Three small servo motors in a robot arm each drive a toothed belt, and one common part should mount all of them and let the belt be tensioned by 2 mm either way. The motor has a 40 mm square face, a 30 mm pilot 2.5 mm high and four M4 clearance holes on a 46 mm circle, at 45° to the belt. From the shaft's axis, the arm offers four M4 threads, 8 mm to either side along the belt and 28 mm across it. At two places there is 38 mm of room either way across the belt. At the third, a cover, which goes on once the belt is tight, begins 21.5 mm from the shaft on the belt's side, and the recess reaches 37 mm either way, within 66 mm of a centre 38.2 mm along the belt. The belt pulls with about 50 N at peak. 900 are needed a year.

The third place sets the outline. Half a width of 21 mm along the belt clears the cover by 0.5 mm when the shaft is at its nominal place. With the motor 2 mm inward, to slip the belt on, the plate would overlap the cover by 1.5 mm, so the cover must be off before the motor is moved that way. A length of 69 mm carries the outer screws, but a full rectangle would reach 68.5 mm from the recess's centre and strike its 66 mm wall. So the plate narrows to 29 mm at its ends, and still clears when the motor is drawn 2 mm outward.

Four slots, 4.5 mm wide with 4 mm between end centres, lie along the belt and give the travel. The 30.4 mm hole locates the motor's pilot, and four M4 threads take its screws from the motor's side.

These threads decide the material: 5 mm S235 gives them seven turns, and it does not crush under the screws in the slots when the belt is retensioned. The plate is laser cut, tapped and blackened.

CAD program (CadQuery, mm):

```python
"""Motor plate."""

import cadquery as cq

CLEARANCE = {3: 3.4, 4: 4.5, 5: 5.5, 6: 6.6, 8: 9, 10: 11, 16: 18}


class Servo:
    """AC servo motor with brake and encoder: flange face on z = 0, shaft up, sockets toward +X."""

    def __init__(self, name, pilot, pcd, screw):
        self.name = name
        self.pilot = pilot
        self.pcd = pcd
        self.screw = screw


def corners(wide, high, centre=(0, 0)):
    return [(centre[0] + i * wide / 2, centre[1] + j * high / 2) for i, j in ((1, 1), (-1, 1), (-1, -1), (1, -1))]


SMALL = Servo("AC servo motor 100 W 200 V, 0.32 N m, 40 frame, 24 V brake, absolute encoder", 30, 46, 4)
PLATE_T, PLATE_SCREWS, PLATE_TRAVEL = 5, corners(16, 56), 4  # motor plates; their slots lie along the belt

half = [(14.5, -34.5), (21, -19), (21, 19), (14.5, 34.5)]
plate = (
    cq.Workplane("XY")
    .polyline(half + [(-x, -y) for x, y in half])
    .close()
    .extrude(PLATE_T)
    .edges("|Z")
    .fillet(4)
    .faces(">Z")
    .workplane(origin=(0, 0, PLATE_T))
    .tag("top")
    .hole(SMALL.pilot + 0.4)
    .workplaneFromTagged("top")
    .pushPoints(PLATE_SCREWS)
    .slot2D(PLATE_TRAVEL + CLEARANCE[4], CLEARANCE[4])
    .cutThruAll()
    .workplaneFromTagged("top")
    .polarArray(SMALL.pcd / 2, 45, 360, 4)
    .hole(SMALL.screw)
)

result = plate
```
